- Catches water that drips from a wet microplate, above a small upright linear axis with its motor at the bottom.
- It lies on the axis's top bracket, which is 44 wide and 55 mm deep. Datum: the middle of the bracket's rear edge.
- Two M4 screws pass down through tray and bracket, 16 mm either side of the middle and 4 mm in from the datum.
- The bracket's bearing is open at the top and must be covered.
- The motor is 42 mm square, with plugs and leads at its sides.
- In front, a head slides up and down; its back face is 56 mm from the datum.
- Above, a carrier passes 5 mm over the bracket.
- Drips only, no load. Clean water; 150 a year.

Height decides this part: only 5 mm is free between bracket and carrier. The tray is 4 mm high and leaves 1 mm. Its floor is 1.5 mm, so a button-head M4 screw, 2.2 mm high, ends 0.3 mm below the rim.

It is milled from aluminium flat bar and anodised against the water. A pocket of 86 x 55 mm, 2.5 mm deep inside a 2 mm rim, holds nearly 12 mL once the screw heads are sealed.

The outside is 90 x 59 mm. The width reaches 24 mm past the motor on each side, over its plugs. In front it ends 55 mm from the datum, 1 mm short of the sliding head; at the back it overhangs by 4 mm. It covers the whole bracket, bearing included. The two 4.5 mm holes share the bracket's own screws, so the tray needs no others. But they pierce the pocket's floor, and a bare screw head does not seal: caught water would seep through them to the bearing and the motor. So each 7.6 mm head is bedded in a ring of neutral-cure silicone sealant when the tray is fitted; it squeezes out flat and takes no height. The acetic kind would corrode the bearing. The ring cures for a day before the tray gets wet, and is laid afresh whenever a screw has been out. The pocket's 5.5 mm corners suit a common cutter.

The part in FreeCAD (millimetres):

```python
"""Drip tray. Lies on the upper bracket of the focus axis, under the wet plate."""

import FreeCAD as App
import Part
from FreeCAD import Vector

BED_T = 8
AXIS_H = 56
END_HOLES = 16
TRAY = (90, 59, 4)
TRAY_FLOOR = 1.5
CLEAR = {3: 3.4, 4: 4.5, 5: 5.5}


def drill(shape, points, d, depth):
    for point in points:
        shape = shape.cut(Part.makeCylinder(d / 2, depth, point - Vector(0, 0, depth)))
    return shape


def slab(size, radius, z, at=(0, 0)):
    """A rounded rectangle between two heights."""
    corner = Vector(at[0] - size[0] / 2, at[1] - size[1] / 2, z[0])
    box = Part.makeBox(size[0], size[1], z[1] - z[0], corner)
    upright = [e for e in box.Edges if abs(e.tangentAt(e.FirstParameter).z) > 0.5]
    return box.makeFillet(radius, upright)


w, d, h = TRAY
middle = (0, AXIS_H - 1 - d / 2)
tray = slab((w, d), 7.5, (0, h), middle)
tray = tray.cut(slab((w - 4, d - 4), 5.5, (TRAY_FLOOR, h), middle))
# The screw heads are bedded in neutral-cure silicone sealant, as these holes pierce the pocket's floor
tray = drill(tray, [Vector(x, BED_T / 2, TRAY_FLOOR) for x in (-END_HOLES, END_HOLES)], CLEAR[4], TRAY_FLOOR)

result = tray
Part.show(result)
```
